Behind the rear drive wheel of a driverless vehicle, the deck needs a cover that one fitter can take off. One per vehicle, 30 a year, indoors.

Take x from the centre line and y forward from the vehicle's middle:

1. Side deck plates begin at x = ±430.5. A strip behind ends at y = −2300, and a hatch ahead begins at y = −1914.5.
2. The cover rests on two beams, x = ±380 to ±480; on an end beam, y = −2310 to −2250; and on a cross member, y = −1940 to −1890. All their tops are level.
3. M5 threads are at (±410, −2175) and (±237, −2280).
4. The deck is 4 mm above these supports all round, and nobody should trip.
5. A 100 kg person may stand in the middle.

The neighbouring deck stands 4 mm above the supports, so a 4 mm plate is level with it. What remains is to see that this is strong enough. Between end beam and cross member 310 mm is free: 1 kN × 310/4 = 78 N m on 827 mm³ gives 94 MPa and just under 2 mm of sag. S235 carries that without a stiffener underneath.

The plate is 859 × 383.5 mm, with seams of 1 mm to its neighbours. Less its two cut-outs, it weighs (859 × 383.5 − 2 × 110 × 44) × 4 mm³ × 7.85 g/cm³ = 10.0 kg, which one person can lift.

Four 5.5 mm holes take the screws. The front edge simply lies on the cross member. But the plate is level with its neighbours, 1 mm from them, and lies on steel along every edge, so with screw holes alone the fitter would have to prise it up. Two cut-outs of 110 × 44 mm therefore take snap-in flush pulls, one for each hand, at (±300, −2107) with their long sides along y. There they clear the beams, and the middle 310 mm of width that the 827 mm³ stand for. The pulls' rims lie on the plate and are 1.5 mm thick, too thin to trip on. A plain rectangle with round holes and two cut-outs comes off the laser finished, ready for paint.

The model, in FreeCAD:

```python
"""Tail plate."""

import FreeCAD as App
import Part
from FreeCAD import Vector

SIDES = (-1, 1)  # left, right; or rear, front
UP = Vector(0, 0, 1)
CLEAR = {3: 3.4, 4: 4.5, 5: 5.5, 6: 6.6, 8: 9, 10: 11, 16: 17.5}
LENGTH = 5500
DECK_T = 4
SEAM = 1
SKIN_SCREW = 5
END_Y = LENGTH / 2
BAY_STRIP_Y = -2300
DECK_SEAM_X, WING_SEAM_Y = 430, 900
HATCH_L = 1015
PANEL_HATCH_Y = 530
PULL = (110, 44, 20)
BEAM_X = 430
BEAM_YS = (-2250, 2100)
BEAM_Y = sum(BEAM_YS) / 2
END_BEAM_W = 60
END_BEAM_YS = (BEAM_YS[0] - END_BEAM_W / 2, BEAM_YS[1] + END_BEAM_W / 2)
MIDDLE_SCREW_DY = 645
HATCH_BEAM_YS = [BEAM_Y + s * y for s in SIDES for y in (MIDDLE_SCREW_DY, PANEL_HATCH_Y + WING_SEAM_Y - MIDDLE_SCREW_DY, 2100)]
DECK_BEAM_DX, DECK_END_XS = 20, (-237, 237)
HATCH_SCREWS = [(s * (BEAM_X - DECK_BEAM_DX), y) for s in SIDES for y in HATCH_BEAM_YS] + [(x, y) for x in DECK_END_XS for y in END_BEAM_YS]


def block(xs, ys, zs):
    size = [b - a for a, b in (xs, ys, zs)]
    return Part.makeBox(*size, Vector(xs[0], ys[0], zs[0]))


def rounded(w, h, r, depth):
    box = block((-w / 2, w / 2), (-h / 2, h / 2), (0, depth))
    return box.makeFillet(r, [e for e in box.Edges if e.BoundBox.ZLength > depth / 2])


def between(points, y0, y1):
    return [p for p in points if y0 < p[1] < y1]


width = 2 * DECK_SEAM_X
y0 = BAY_STRIP_Y + SEAM / 2
y1 = -WING_SEAM_Y - HATCH_L
screws = HATCH_SCREWS
pulls = [(s * 300, -2107, 90) for s in SIDES]  # x, y, turn of the cut-outs for flush pulls

hatch = block(((SEAM - width) / 2, (width - SEAM) / 2), (y0 + SEAM / 2, y1 - SEAM / 2 * (y1 < END_Y)), (0, DECK_T))
for x, y in between(screws, y0, y1):
    hatch = hatch.cut(Part.makeCylinder(CLEAR[SKIN_SCREW] / 2, DECK_T, Vector(x, y, 0)))
for x, y, turn in pulls:
    cutout = rounded(*PULL[:2], 6, DECK_T)
    cutout.Placement = App.Placement(Vector(x, y, 0), App.Rotation(UP, turn))
    hatch = hatch.cut(cutout)

result = hatch
Part.show(result)
```
